A drone's tilting camera head is split level with its tilt axis into an upper and a lower half, 120,000 halves a year together. From the middle of that axis (x right, y back, z up, mm), the head must hold a servo case spanning x -5 to 9, y -12 to 4 and 8.2 high, whose 6 mm collar lies on the axis and ends at x 10.9, with a 3 mm shaft going on to the right; it turns in bores of 6.85 in two cheeks at x ±12.6, and meets a front rim 24.3 x 14.6 with 5.5 corners at y -16.4. The rim's plug reaches 0.8 into the head, and the camera behind it, 8.5 square, reaches back to y -12.6. A 6 mm flat cable and a three-core lead 1.6 wide leave at the back, and the head turns 90° down from level under a fixed bridge 9.4 above the axis, through which the ends of its soft mounts hang to 8.3 at x ±8; everything on the soft mounts should weigh about 8 g.

Both halves can be the same moulding if one, turned over, fits the other. So each has a peg on one side and a hole on the other, and one ABS mould makes all 120,000.

The walls are 1.1 mm. Notched ribs hold the servo's case, and a cradle centres its collar, so the shaft lies on the tilt axis. Half trunnions 6.6 mm across run in the cheeks, and their 4.4 mm bore lets the shaft through.

The servo's case is 8.2 mm high. Notches that end 4.1 mm from the axis in both halves would leave it no play in height, and one that is 0.1 mm too high would hold the seam open. So each notch goes 0.1 mm deeper, to 4.2; the cradle still centres the servo, and a drop of glue takes up the play.

As the lens turns down, the back edge comes up. A square corner would swing at 10 mm and hit the bridge at 9.4. A back radius of 4.5 mm brings it to 8.1, which also clears the mounts' ends at 8.3.

At the back, half of an 11.2 x 1.4 mm slot lies in the seam, so the leads are laid in before closing, and no plug is threaded through.

CAD program (CadQuery, mm):

```python
"""Camera shell. The upper half of the head; turned over, it is the lower half."""

import math
import cadquery as cq

WALL = 1.1
DRAFT = 1.0
CORE_DRAFT = 0.6
PLAY = 0.1
HEAD_W, HEAD_H, HEAD_R, HEAD_FRONT, HEAD_BACK, HEAD_BACK_R = 24.3, 14.6, 5.5, -16.4, 6.8, 4.5
LEAD_SLOT = (11.2, 1.4)
TRUNNION_D, TRUNNION_BORE, TRUNNION_END = 6.6, 4.4, 13.7
SADDLE_X, SADDLE_T, SADDLE_Z, CRADLE_X = 5, 1.4, 2.2, 10.3  # notched ribs hold the servo's case, and a cradle centres its collar
HEAD_PEG = (10, -13.7)  # locates the halves
SERVO_Y = (-12, 4)
SERVO_T = 8.2
SERVO_COLLAR = (6, 10.9)  # diameter, end


def slope(angle):
    return math.tan(math.radians(angle))


def drafted(middle, width, length, root, tip, inset=0.0, lean=DRAFT):
    """A block from root to tip, narrowing by the draft."""
    tip_inset = inset + abs(tip - root) * slope(lean)
    return (
        cq.Workplane("XY", origin=(middle[0], middle[1], root))
        .rect(width - 2 * inset, length - 2 * inset)
        .workplane(offset=tip - root)
        .rect(width - 2 * tip_inset, length - 2 * tip_inset)
        .loft(ruled=True)
    )


def axle(d, end):
    """A cylinder along x, from -end to end."""
    return cq.Workplane("YZ").circle(d / 2).extrude(end, both=True)


def head_body(wall=0.0):
    return (
        cq.Workplane("XZ", origin=(0, HEAD_BACK - wall, 0))
        .rect(HEAD_W - 2 * wall, HEAD_H - 2 * wall)
        .extrude(HEAD_BACK - HEAD_FRONT)
        .edges("|Y")
        .fillet(HEAD_R - wall)
        .faces(">Y")
        .edges()
        .fillet(HEAD_BACK_R - wall)
    )


def head_draft():
    """Keeps what lies above the seam, with draft on the front."""
    middle = (0, (HEAD_FRONT + 2 * HEAD_BACK) / 2)
    return drafted(middle, 2 * HEAD_W, 2 * HEAD_BACK - HEAD_FRONT, 0, HEAD_H, lean=CORE_DRAFT)


def lead_slot():
    return cq.Workplane("XY", origin=(0, HEAD_BACK, 0)).rect(LEAD_SLOT[0], 4).extrude(LEAD_SLOT[1] / 2)


front, back = SERVO_Y[0] - PLAY, SERVO_Y[1] + PLAY
saddle = drafted(
    (SADDLE_X, (front - SADDLE_T + HEAD_BACK) / 2),
    SADDLE_T,
    HEAD_BACK - front + SADDLE_T,
    HEAD_H / 2,
    SADDLE_Z,
    lean=CORE_DRAFT,
)
# the play keeps a high case from holding the seam open
servo = drafted((0, (front + back) / 2), 2 * HEAD_W, back - front, SADDLE_Z, SERVO_T / 2 + PLAY)
cradle = drafted((CRADLE_X + 2, 0), 4, SERVO_COLLAR[0] + 2.4, HEAD_H / 2, 0, -0.05, CORE_DRAFT)
boss = cq.Solid.makeCone(
    3.3 / 2 + HEAD_H / 2 * slope(CORE_DRAFT),
    3.3 / 2,
    HEAD_H / 2,
    cq.Vector(HEAD_PEG[0], HEAD_PEG[1], HEAD_H / 2),
    cq.Vector(0, 0, -1),
)
posts = (
    saddle.cut(servo)
    .union(cradle)
    .cut(axle(SERVO_COLLAR[0] + PLAY, SERVO_COLLAR[1] + PLAY))
    .union(boss)
    .mirror("YZ", union=True)
    .intersect(head_body(WALL / 2))
)

peg = cq.Workplane("XY").center(*HEAD_PEG).circle(1.1 / 2).extrude(-1.2)
peg_hole = cq.Workplane("XY").center(-HEAD_PEG[0], HEAD_PEG[1]).circle(1.1 / 2 + PLAY).extrude(2.5)

shell = (
    head_body()
    .union(axle(TRUNNION_D, TRUNNION_END))
    .cut(head_body(WALL))
    .intersect(head_draft())
    .union(posts)
    .cut(axle(TRUNNION_BORE, TRUNNION_END))
    .cut(lead_slot())
    .union(peg)
    .cut(peg_hole)
)

result = shell
```
